A robot's gripper hangs from an adapter that stays on the arm. Dowels between the two take sideways loads, but nothing yet stops them from parting. Four of these parts, two on each side, tie them together and come off when the gripper is changed.

- The joint between adapter and gripper block is level. Their side faces are flush and 128 mm apart.
- In the adapter's side: an M8 thread, 10 mm above the joint, 16 mm deep.
- In the block's side, straight below it: an M10 thread, 16 mm below the joint, 18 mm deep.
- On each side the two ties are 96 mm apart.
- Worst pull on one tie, from the gripper's weight and tilting in a fast move: 1.4 kN.
- Changing must need only hex keys.
- 800 a year.

Each tie only has to bridge two threads 26 mm apart, so a flat link across the joint does it. Hooks or toggle clamps would be quicker to open but cost more, and the gripper is seldom changed.

I cut it from 8 mm S235. It is 28 mm wide with round ends, 54 mm long overall, and has a 9 mm hole for the M8 and an 11 mm hole for the M10. The two hole sizes also show which way up it goes.

At the larger hole (28 − 11) × 8 = 136 mm² remain, so 1.4 kN gives about 10 MPa. The section is set by the screw heads and by stiffness, not by strength. Tightened to 20 kN, the M8 holds 3 kN by friction alone at 0.15, so the link doesn't slip in its clearance holes.

The outline and both holes come from one laser cut, with nothing to machine.

CAD program (CadQuery, mm):

```python
"""Strap, lying on its inner face: y points up, and the joint is at y = -20."""

import cadquery as cq

CLEAR = {3: 3.4, 4: 4.5, 5: 5.5, 6: 6.6, 8: 9, 10: 11, 12: 13.5, 16: 17.5}

STRAP_Z = (-10, -36)
STRAP_W = 28
STRAP_T = 8

strap = (
    cq.Workplane("XY")
    .center(0, sum(STRAP_Z) / 2)
    .slot2D(STRAP_Z[0] - STRAP_Z[1] + STRAP_W, STRAP_W, 90)
    .extrude(STRAP_T)
)
for z, size in zip(STRAP_Z, (8, 10)):
    strap = strap.faces(">Z").workplane(origin=(0, z, STRAP_T)).hole(CLEAR[size])

result = strap
```
